This is the floor and sides of a fan tray, 191 mm wide and 40 high, 5,000 a year; it enters rear first and must earth itself on a bay floor 0.05 to 0.3 below it. From the underside's middle, level with the faceplate's front and 1.4 ahead of the floor's edge (x right, y back, z up), it holds three fans, 40 square and 28 deep, at x −74, 21.5 and 74, inlets at y 136, screwed at x ±90 (z 4, 36) and −58, 5.5, 37.5 (z 4), a board on standoffs at x −47.25 and −5.25, y 103, and a 51.5 wide connector at x −26.25, z 5.6 upward. M3 screws join the ears (y 8, 24.5; z 31.8 left, 8.2 right), the front (y 8; z 8.5, 20 left, 20, 31.5 right; floor y 6.5, x 0, ±55.6) and the cover (y 63.5, z 33), whose side tabs hang 5 deep at y 13.2–20.5 and 96.5–107.2. The ears pass out through the walls at y 0–3, z 25.8–38.8 left and 1.2–14.2 right.

The fans are as high as the case, so the floor stops at y 107.2 and leaves them the full 40 mm. Strips of floor run on between them. They carry guides 0.5 mm from the fans, 8 mm tabs for three fan screws, and a sill 0.3 mm under the connector. Rear flanges on the walls take the other four.

The material is 1 mm galvanised steel DX51D, which stays bare and conducts at every seam. It is punched on a turret and folded with one inside radius of 1 mm. The countersunk holes are drilled last in a jig, since folding would distort those near bends.

Six tongues in the floor do the earthing. Each is 17 mm from root to dome and tapers from 3.6 to 1.5 mm inside a 1 mm slot. The dome stands 0.6 proud, so it is pressed in by 0.3 to 0.55 mm. The free end points forward, so the bay's edge cannot catch it. At the tightest fit the tongue takes a small set.

The walls are notched for the ears and the cover's tabs.

CAD program (CadQuery, mm):

```python
"""Base."""

import math

import cadquery as cq

WIDTH, DEPTH, HEIGHT = 191, 137, 40
T, FACE_T, R = 1, 1.2, 1  # sheet, the faceplate's sheet, and inside bend radius
BEND = R + T
GAP = 0.3  # between sheet edges
SIDE, MID = WIDTH / 2, HEIGHT / 2
BASE_FRONT, WALL_TOP, SILL_H, SILL_INSET = FACE_T + 0.2, 39.5, 5.3, 1.2
FLANGE = 10.5
JOGGLE = 2.7
TOP_SCREWS = [(x, 6.5) for x in (-77, 0, 77)]
SINK_D, SINK_HOLE = 5.7, 4.3
CLINCH_HOLE = 4.2
FAN = 40
FAN_DEEP = 28
FAN_HOLES = 32
FAN_X, FAN_Y = (-74, 21.5, 74), DEPTH - T
FAN_SCREW_HEAD = 5.8
FAN_SCREW_HOLE = 4.5
FAN_PLAY, FAN_END_PLAY = 0.5, 0.8
WINDOW_Y = FAN_Y - FAN_DEEP - FAN_END_PLAY
TAB, TAB_R, RIM, GUSSET = 8, 2, 3.5, (3, 5)  # tabs over the fans' corners, and the rim that links the outer ones
GUIDE_Y = 117  # guides beside the fans; ahead of them the edge stays back on the bend's start
TONGUES = [(a + FAN / 2 + FAN_PLAY, b - FAN / 2 - FAN_PLAY) for a, b in zip(FAN_X, FAN_X[1:])]  # between the fans
LOW, HIGH = MID - FAN_HOLES / 2, MID + FAN_HOLES / 2
FAN_COLUMNS = [x + side * FAN_HOLES / 2 for x in FAN_X for side in (-1, 1)]
COVER_FAN_SCREWS = [(x, HIGH) for x in FAN_COLUMNS[1:5]] + [(FAN_COLUMNS[4], LOW)]
BASE_FAN_SCREWS = [(x, z) for x in FAN_COLUMNS for z in (LOW, HIGH) if (x, z) not in COVER_FAN_SCREWS]
COVER_TABS = [(FLANGE + JOGGLE, 20.5), (96.5, WINDOW_Y)]
COVER_DROP = 5  # of the cover's side tabs and fan guides
LAP_Y = (31.5, COVER_TABS[1][0] - T)
LAP_SCREWS = [(s, sum(LAP_Y) / 2, HEIGHT - 7) for s in (-1, 1)]
FINGER_PITCH = 27.8
BOTTOM_FINGERS = [(FINGER_PITCH * (k - 2.5), 10) for k in range(6)]
FINGER_D, FINGER_L, FINGER_NECK, FINGER_ROOT = 5.5, 17, 1.5, 3.6
FINGER_SLOT = T
DOME_D, DOME_R, BOTTOM_DOME = 4, 0.4, 0.6
CROWN_R = DOME_R + T  # outside, where it leads the dome in at the bay's mouth
FACE_TAB_Z = (0, 11.5)
FLOOR_SCREWS = [(2 * FINGER_PITCH * k, TOP_SCREWS[0][1]) for k in (-1, 0, 1)]  # into the lower flange
EAR_T = 2
EAR_IN = 7
THUMB_Z = 12.8
EAR_NOTCH_Y, EAR_NOTCH_Z = R + EAR_T + 2 * GAP, THUMB_Z - EAR_IN - GAP
LEG_SCREW_Y = (8, 24.5)
LEG_SCREW_Z = THUMB_Z - 1
TAB_SCREWS = [(s, LEG_SCREW_Y[0], MID + s * z) for s in (-1, 1) for z in FACE_TAB_Z]
LEG_SCREWS = [(s, y, MID - s * LEG_SCREW_Z) for s in (-1, 1) for y in LEG_SCREW_Y]
SIDE_SCREWS = LEG_SCREWS + TAB_SCREWS + LAP_SCREWS
BOARD_AT = (sum(TONGUES[0]) / 2, 103, 4)
BOARD_SCREWS = (-21, 21)
X, Y, Z = cq.Vector(1, 0, 0), cq.Vector(0, 1, 0), cq.Vector(0, 0, 1)
REAR = cq.Plane.named("XZ", (0, DEPTH, 0))


def block(x, y, z):
    """A box from its spans along the axes, each with its ends in either order."""
    size = [abs(q - p) for p, q in (x, y, z)]
    return cq.Workplane("XY", origin=(min(x), min(y), min(z))).box(*size, centered=False)


def rear_plate(*corners):
    """A flat piece of the rear from its corners, (x, z)."""
    return cq.Workplane(REAR).polyline(corners).close().extrude(T)


def bend(start, end, leg_a, leg_b):
    """A square bend in the outside corner from start to end, between legs that run along leg_a and leg_b."""
    start, end = cq.Vector(*start), cq.Vector(*end)
    axis = leg_a.cross(leg_b)
    half = math.sqrt(0.5)
    return (
        cq.Workplane(cq.Plane(start + (leg_a + leg_b) * BEND, xDir=leg_a * -1, normal=axis))
        .moveTo(R, 0)
        .lineTo(BEND, 0)
        .threePointArc((BEND * half, BEND * half), (0, BEND))
        .lineTo(0, R)
        .threePointArc((R * half, R * half), (R, 0))
        .close()
        .extrude((end - start).dot(axis))
    )


def finger(grow):
    """A tongue whose dome lies at the origin, grown sideways."""
    head, neck, root = (size / 2 + grow for size in (FINGER_D, FINGER_NECK, FINGER_ROOT))
    stem = (
        cq.Workplane("XY")
        .polyline([(-neck, 0), (neck, 0), (neck, FINGER_D / 2), (root, FINGER_L), (-root, FINGER_L), (-neck, FINGER_D / 2)])
        .close()
        .extrude(T)
    )
    return cq.Workplane("XY").circle(head).extrude(T).union(stem)


def dome(z, radius):
    """A downward emboss with walls at 45 degrees, rounded over its top."""
    cone = cq.Solid.makeCone(
        DOME_D / 2, DOME_D / 2 - BOTTOM_DOME, BOTTOM_DOME, cq.Vector(0, 0, z), cq.Vector(0, 0, -1)
    )
    return cq.Workplane(obj=cone).edges("<Z").fillet(radius)


flat, end = SIDE - BEND, DEPTH - BEND
(a, b), (c, d) = TONGUES

base = block((-flat, flat), (BASE_FRONT, WINDOW_Y), (0, T))
for left, right in TONGUES:
    base = base.union(block((left + BEND, right - BEND), (WINDOW_Y, end), (0, T)))
clinch_holes = (
    cq.Workplane("XY")
    .pushPoints([(BOARD_AT[0] + x, BOARD_AT[1]) for x in BOARD_SCREWS])
    .circle(CLINCH_HOLE / 2)
    .extrude(T)
)
base = base.cut(clinch_holes)

finger_slot = finger(FINGER_SLOT).cut(finger(0))
crown, hollow = dome(0, CROWN_R), dome(T, DOME_R)
for x, y in BOTTOM_FINGERS:
    base = (
        base.cut(finger_slot.translate((x, y, 0)))
        .union(crown.translate((x, y, 0)))
        .cut(hollow.translate((x, y, 0)))
    )

# Side walls, notched for the ears and the cover's tabs; their rear flanges carry the outer fans
for s in (-1, 1):
    sheet = (s * SIDE, s * (SIDE - T))
    wall = (
        block(sheet, (BASE_FRONT, WINDOW_Y), (BEND, WALL_TOP))
        .union(block(sheet, (WINDOW_Y, end), (BEND, HEIGHT - BEND)))
        .cut(block(sheet, (0, EAR_NOTCH_Y), (MID - s * EAR_NOTCH_Z, MID - s * MID)))
    )
    for front, back in COVER_TABS:
        wall = wall.cut(block(sheet, (front - GAP, back + GAP), (HEIGHT - COVER_DROP - GAP, HEIGHT)))
    tip, rim = FAN_X[2] + FAN / 2 - TAB, SIDE - RIM
    half = [(flat, BEND), (rim, 0), (tip, 0), (tip, TAB), (rim - GUSSET[0], TAB), (rim, TAB + GUSSET[1])]
    flange = (
        rear_plate(*[(s * x, z) for x, z in half], *[(s * x, HEIGHT - z) for x, z in half[::-1]])
        .edges("|Y and <X" if s > 0 else "|Y and >X")
        .fillet(TAB_R)
    )
    base = (
        base.union(wall)
        .union(bend((s * SIDE, EAR_NOTCH_Y if s > 0 else BASE_FRONT, 0), (s * SIDE, WINDOW_Y, 0), X * -s, Z))
        .union(bend((s * SIDE, DEPTH, BEND), (s * SIDE, DEPTH, HEIGHT - BEND), X * -s, Y * -1))
        .union(flange)
    )

# Guides beside the fans; three turn into a tab for a fan screw, the fourth is low to clear the brake's punch
for x, s in ((a, -1), (b, 1), (c, -1), (d, 1)):
    base = base.union(bend((x, GUIDE_Y, 0), (x, end, 0), X * -s, Z))
    base = base.union(block((x, x - s * T), (GUIDE_Y, end), (BEND, SILL_H if x == d else TAB)))
    if x != d:
        root, tip = x + s * R, x + s * (FAN_PLAY + TAB)
        tab = (
            rear_plate((root, BEND), (root + s, 0), (tip, 0), (tip, TAB), (root, TAB))
            .edges("|Y and >X" if s > 0 else "|Y and <X")
            .fillet(TAB_R)
        )
        base = base.union(bend((x - s * T, DEPTH, BEND), (x - s * T, DEPTH, TAB), X * s, Y * -1)).union(tab)

# Sill under the connector
left, right = a + BEND + SILL_INSET, b - BEND - SILL_INSET
sill = (
    rear_plate((left, BEND), (right, BEND), (right, SILL_H), (left, SILL_H))
    .edges("|Y and >Z")
    .fillet(TAB_R)
)
base = base.union(bend((left, DEPTH, 0), (right, DEPTH, 0), Y * -1, Z)).union(sill)

base = (
    base.copyWorkplane(cq.Workplane("ZX", origin=(0, DEPTH, 0)))
    .pushPoints([(z, x) for x, z in BASE_FAN_SCREWS])
    .cskHole(FAN_SCREW_HOLE, FAN_SCREW_HEAD, 90, depth=T)
)
for s in (-1, 1):
    outside = cq.Plane((s * SIDE, 0, 0), xDir=(0, 1, 0), normal=(s, 0, 0))
    base = (
        base.copyWorkplane(cq.Workplane(outside))
        .pushPoints([(y, s * z) for side, y, z in SIDE_SCREWS if side == s])
        .cskHole(SINK_HOLE, SINK_D, 90, depth=T)
    )
base = (
    base.copyWorkplane(cq.Workplane("YX"))
    .pushPoints([(y, x) for x, y in FLOOR_SCREWS])
    .cskHole(SINK_HOLE, SINK_D, 90, depth=T)
)

result = base
```
